Rain and rinsing water must not get under the canopy of our spraying drone, where the flight controller sits. Please design the seal between canopy and body.

The body's rim is a flat-topped wall, 2.4 mm wide. Its outer edge runs 0.3 mm inside the line through these corners, in mm from the body's centre and repeated in all four quarters: (164, 33), (130, 58), (111, 125), (54, 158), (44, 165), (13, 165), (10, 159). The canopy's underside stops 2 mm above the rim, and its skirt hangs 1.5 mm outside that line. Six screw bosses, 8 mm across, rise beside the rim on a 156 mm radius, one every 60 degrees from the x axis. At the rear, at (0, -159), a groove 2.1 mm wide and 2 mm deep crosses the rim's top; the status lamp's lead, 2 mm thick, passes through it under the seal.

The canopy comes off for service and goes back on the same seal. We need 3,000 a year.

The gap is 2 mm, and both faces are moulded, so the seal has to follow some unevenness without pushing the canopy up. Soft closed-cell EPDM foam 3 mm thick does this: it is squeezed by a third. Open-cell foam would let the water soak through.

I cut it in one piece on a steel-rule die, so there is no joint to leak, and use self-adhesive sheet so that it stays on the rim when the canopy is lifted.

The foam alone does not close the groove at the rear: the lamp's round lead leaves about 1 mm² of it open. The lead must be bedded in silicone sealant, flush with the rim, before the seal is laid.

The band is 3.8 mm wide. It covers the 2.4 mm wall with 0.5 mm to spare outside and 0.9 mm inside. That is little for a limp ring, so it has to be laid with care. More width is not available inside: the screw bosses reach out to 160 mm, and the band's inner edge passes them with only a few tenths of a millimetre. Outside, it stands 0.2 mm beyond the rim's corner line, 1.3 mm short of the skirt. That gap stays free, so that the skirt does not drag on the foam when the canopy goes on.

The corners are rounded, 5 mm on the outer line and 3 mm on the inner, because the die's steel rule has to be bent round them. At (13, 165) and its three mirror images this leaves the outermost 0.3 mm of the wall's corner bare; the 2.5 mm behind it stay covered.

The part in FreeCAD (millimetres):

```python
"""Canopy seal."""

import math

import FreeCAD as App
import Part
from FreeCAD import Vector

BODY_R = 164
BODY_QUARTER = [(BODY_R, 33), (130, 58), (111, 125), (54, 158), (44, 165)]
NOTCH = [(13, 165), (10, 159)]
SEAL_T, SEAL_W = 3, 3.8  # foam, squeezed by a third


def corners(x, y):
    return [(x, y), (-x, y), (-x, -y), (x, -y)]


def grown(points, by):
    """An anticlockwise outline with each side moved outward."""
    out = []
    for a, b, c in zip(points[-1:] + points, points, points[1:] + points[:1]):
        m, n = (Vector(q[1] - p[1], p[0] - q[0], 0).normalize() for p, q in ((a, b), (b, c)))
        shift = (m + n) * (by / (1 + m.dot(n)))
        out.append((b[0] + shift.x, b[1] + shift.y))
    return out


def outline(points, radius):
    """A face through the points, its corners rounded."""
    points = [Vector(x, y, 0) for x, y in points]
    arcs = []
    for a, b, c in zip(points[-1:] + points, points, points[1:] + points[:1]):
        u, v = (a - b).normalize(), (c - b).normalize()
        half = u.getAngle(v) / 2
        setback = radius / math.tan(half)
        middle = b + (u + v).normalize() * (radius / math.sin(half) - radius)
        arcs.append((b + u * setback, middle, b + v * setback))
    edges = []
    for arc, following in zip(arcs, arcs[1:] + arcs[:1]):
        edges.append(Part.Arc(*arc).toShape())
        edges.append(Part.LineSegment(arc[2], following[0]).toShape())
    return Part.Face(Part.Wire(edges))


BODY = [(sx * x, sy * y) for sx, sy in corners(1, 1) for x, y in (BODY_QUARTER + NOTCH)[::sx * sy]]
SEAL_OUTLINES = (grown(BODY, 0.2), 5), (grown(BODY, 0.2 - SEAL_W), 3)

outer, inner = (outline(*o).extrude(Vector(0, 0, SEAL_T)) for o in SEAL_OUTLINES)

result = outer.cut(inner)
Part.show(result)
```
